- Upright shaft that turns a soldering iron about the vertical; two a machine, 400 a year.
- Heights are from its lower end.
- An iron clamp, 12 mm bore, covers 0 to 27 mm. A 4 mm cross pin passes through both at 13.5 mm.
- Two ball bearings 6000 (bore 10, width 8 mm) start at 178 and 207.6 mm, with a spacer between their inner rings. A 1 mm shim and an M10 x 0.75 nut, 5 mm high, clamp them from above.
- A toothed pulley, 8 mm bore, sits from 224 to 240 mm on a flat. A home flag at 248 mm shares the flat and is held by an M4 screw in the end.
- At the iron's tip: 20 N down, 12 N sideways. The tip is 144 mm below the lower end and 82 mm out, or 113 mm below and 126 mm out at full lean. Peak torque 1.2 N m.
- Flux fumes; the lower end is exposed.

Bending governs. At full lean the tip loads give 20 N x 126 mm + 12 N x 291 mm = 6.0 N m at the lower bearing, or 61 MPa in the 10 mm section. Tempered 42CrMo4 bears that easily. Stiffness is the closer limit: 1 N at the tip bends the shaft 0.05 mm, so it keeps the full 12 mm up to the bearing.

The diameters fall from 12 to 10 to 8 mm, so bearings, pulley and flag go on from the top. The first step is the shoulder that the lower bearing rests on. The 10 mm length runs on to 224 mm, which leaves room for the nut's thread.

A flat 1 mm deep sets pulley and flag at one angle. The cross hole does the same for the clamp, and its pin takes 1.2 N m / 12 mm = 100 N.

I turn it from ground bar with the tailstock, then mill the flat and ream the hole. Nickel protects the exposed length; bearing seat and thread stay bare.

CAD program (CadQuery, mm):

```python
"""R shaft."""

import cadquery as cq

PITCH = {3: 0.5, 4: 0.7, 5: 0.8, 6: 1, 8: 1.25}  # ISO 261 coarse threads
TAP_DRILL = {3: 2.5, 4: 3.3, 5: 4.2, 6: 5, 8: 6.8}
LEAD_IN = 0.5

R_BEARING = (10, 26, 8)
SHAFT_D = 12
SHAFT_LOW = 410
SHAFT_STEPS = (588, 625, 634, 658.8)
SHAFT_TOP_D = 8
R_FLAT = 1
CROSS_PIN_Z = 13.5


def blind_tap(body, z, m, depth):
    """A tapped hole on the axis that opens upward at z."""
    for d, deep in ((m, depth), (TAP_DRILL[m], depth + 3 * PITCH[m])):
        body = body.cut(cq.Workplane("XY", origin=(0, 0, z)).circle(d / 2).extrude(-deep))
    return body


CROSS_PIN_FIT = 4.02


def r_shaft_profile():
    seat, thread, neck, top = (z - SHAFT_LOW for z in SHAFT_STEPS)
    r, rs, rt, c = SHAFT_D / 2, R_BEARING[0] / 2, SHAFT_TOP_D / 2, LEAD_IN
    return [(0, 0), (r - c, 0), (r, c), (r, seat), (rs, seat), (rs, neck - c), (rs - c, neck), (rt, neck), (rt, top - c), (rt - c, top), (0, top)]


neck, top = (z - SHAFT_LOW for z in SHAFT_STEPS[2:])
shaft = cq.Workplane("XZ").polyline(r_shaft_profile()).close().revolve(360, (0, 0), (0, 1))

# it clocks the pulley and the home flag
flat = (
    cq.Workplane("XY", origin=(SHAFT_TOP_D / 2 - R_FLAT, 0, neck + 0.5))
    .box(SHAFT_D, 2 * SHAFT_D, top - neck - 0.5, centered=(False, True, False))
)
shaft = shaft.cut(flat)

shaft = blind_tap(shaft, top, 4, 9)

cross_pin = (
    cq.Workplane("YZ", origin=(0, 0, CROSS_PIN_Z))
    .circle(CROSS_PIN_FIT / 2)
    .extrude(SHAFT_D, both=True)
)
result = shaft.cut(cross_pin)
```
